Six grippers a year each need one worm, which closes three fingers at once and must hold them with the power off.

Measure from the tool's mounting face. Three toothed sectors of bronze wheels, module 1.25 with twelve teeth to the full circle, sit round the axis at 16.25 mm, centred at height 104. Their teeth have a pressure angle of 20°, are cut for a right-hand thread and are 0.25 mm thicker than half the pitch. Below them a 12 x 21 x 5 bearing sits from 88 to 93. A pair of 10 x 22 x 6 bearings from 57 to 69 takes the thrust, with a 0.5 mm shim and a 0.9 mm snap clip beneath. The drive, a motor with a 100:1 strain wave gearhead and no brake, comes from a slot 4 mm wide, open from 49.5 to 53.5. It may pass torque only.

Peak torque is 1.2 Nm, which makes up to 1100 N of thrust when friction is as low as 0.05. Closing pushes the worm away from the drive. Expect vacuum, where ordinary oil is lost. Above the wheels, keep below height 125.

A grip that holds without power wants a small lead angle. A single-start thread of module 1.25 has a lead of 3.93 mm. On a pitch diameter of 17.5 mm, which the wheels' distance fixes, that is 4.1°. The thread then holds by itself only while friction stays above 0.07. At 0.05, which a dry film can reach in vacuum, 1100 N turns the worm back with 0.17 Nm. So the gearhead must resist at least 0.25 Nm with the motor off, or the motor needs a brake. Settle that before the gripper is trusted to hold.

The thread is 20 mm across and runs from 94 to 117, well past the mesh on both sides. I make its teeth 0.4 mm thinner, since steel can spare what the bronze teeth need.

The worm is turned from 420 stainless, with the thread chased, then hardened. Its journals are ground after that, to 10.01 and 12.01 mm. A dry-film lubricant suits vacuum.

Closing pulls on the snap clip, so its 7 mm groove matters. It also passes the torque: 1.2 Nm gives 18 MPa there. The end is a tongue 3.9 mm thick with 0.5 mm of end play in the slot, so no thrust reaches the drive.

CAD program (CadQuery, mm):

```python
"""Worm. Single start, right hand. Its lead angle of 4 degrees keeps a grip without power only while friction stays above 0.07; below that the gearhead behind it must hold."""

import math
import cadquery as cq

EDGE = 0.3  # lead-in chamfer
FIT = 0.04  # taken off the shaft between the bearings, so that the nose bearing slides over it
COVER_FIT = 0.15  # taken off the tail below the clip, which locates nothing
JOURNAL_PRESS = 0.01
DOG_END = 53.5
DOG_SLOT = 4
DOG_SLOT_Z = 49.5
DOG_PLAY = 0.1
END_PLAY = 0.5
WORM_BEARING, WORM_BEARING_Z = (10, 22, 6, 13.8), 57  # a pair of 7900 takes the thrust
NOSE_BEARING, NOSE_BEARING_Z = (12, 21, 5, 14.9), 88  # a 6801 close under the thread takes the side load of one finger
CLIP_GROOVE_D, CLIP_T = 7, 0.9
SHIM_T = 0.5
MODULE = 1.25
WHEEL_TEETH = 12
WORM_D = 20
WORM_NECK_D = 14
WORM_START = 94
WORM_END = 117
PRESSURE_ANGLE = 20
WORM_THINNED = 0.4
LEAD = math.pi * MODULE
WHEEL_R, WORM_R = MODULE * WHEEL_TEETH / 2, WORM_D / 2 - MODULE
WHEEL_PIVOT = (WORM_R + WHEEL_R, 104)


def worm_groove():
    """Root radius and root width of the worm's groove."""
    deep = 1.25 * MODULE
    return WORM_R - deep, LEAD / 2 + WORM_THINNED - 2 * deep * math.tan(math.radians(PRESSURE_ANGLE))


def worm_journals():
    """Diameter, start and end of the seats of the thrust bearings and of the nose bearing."""
    return [(WORM_BEARING[0] + JOURNAL_PRESS, WORM_BEARING_Z - SHIM_T + 0.05, WORM_BEARING_Z + 2 * WORM_BEARING[2]),
            (NOSE_BEARING[0] + JOURNAL_PRESS, NOSE_BEARING_Z, NOSE_BEARING_Z + NOSE_BEARING[2])]


def worm_blank():
    (rear_d, rear, rear_end), (nose_d, nose, nose_end) = worm_journals()
    start, clip = DOG_SLOT_Z + END_PLAY, WORM_BEARING_Z - SHIM_T - CLIP_T
    tail_r = (WORM_BEARING[0] - COVER_FIT) / 2
    clip_r = CLIP_GROOVE_D / 2
    rear_r = rear_d / 2
    shaft_r = (NOSE_BEARING[0] - FIT) / 2
    nose_r = nose_d / 2
    neck_r = WORM_NECK_D / 2
    worm_r = WORM_D / 2
    profile = [
        (0, start),
        (tail_r - EDGE, start), (tail_r, start + EDGE),
        (tail_r, clip - EDGE), (tail_r - EDGE, clip),
        (clip_r, clip), (clip_r, rear),
        (rear_r - EDGE, rear), (rear_r, rear + EDGE), (rear_r, rear_end),
        (shaft_r - EDGE, rear_end), (shaft_r, rear_end + EDGE), (shaft_r, nose),
        (nose_r, nose), (nose_r, nose_end),
        (neck_r - EDGE, nose_end), (neck_r, nose_end + EDGE), (neck_r, WORM_START),
        (worm_r - EDGE, WORM_START), (worm_r, WORM_START + EDGE),
        (worm_r, WORM_END - EDGE), (worm_r - EDGE, WORM_END),
        (0, WORM_END),
    ]
    return cq.Workplane("XZ").polyline(profile).close().revolve(360, (0, 0, 0), (0, 1, 0))


root, width = worm_groove()
outer = WORM_D / 2 + 0.3
flank = (outer - root) * math.tan(math.radians(PRESSURE_ANGLE))
first = WHEEL_PIVOT[1] - 4.5 * LEAD
helix = cq.Wire.makeHelix(LEAD, LEAD, root, cq.Vector(0, 0, first))
turn = (
    cq.Workplane("XZ")
    .polyline([(root, first - width / 2), (outer, first - width / 2 - flank), (outer, first + width / 2 + flank), (root, first + width / 2)])
    .close()
    .sweep(helix, isFrenet=True)
)

worm = worm_blank()
for k in range(1, 9):
    worm = worm.cut(turn.translate((0, 0, k * LEAD)))

dog_side = cq.Workplane("XY").box(2 * WORM_D, WORM_D, WORM_D).edges("|X").fillet(END_PLAY)
for way in (-1, 1):
    worm = worm.cut(dog_side.translate((0, way * (DOG_SLOT - DOG_PLAY + WORM_D) / 2, DOG_END + END_PLAY - WORM_D / 2)))

result = worm
```
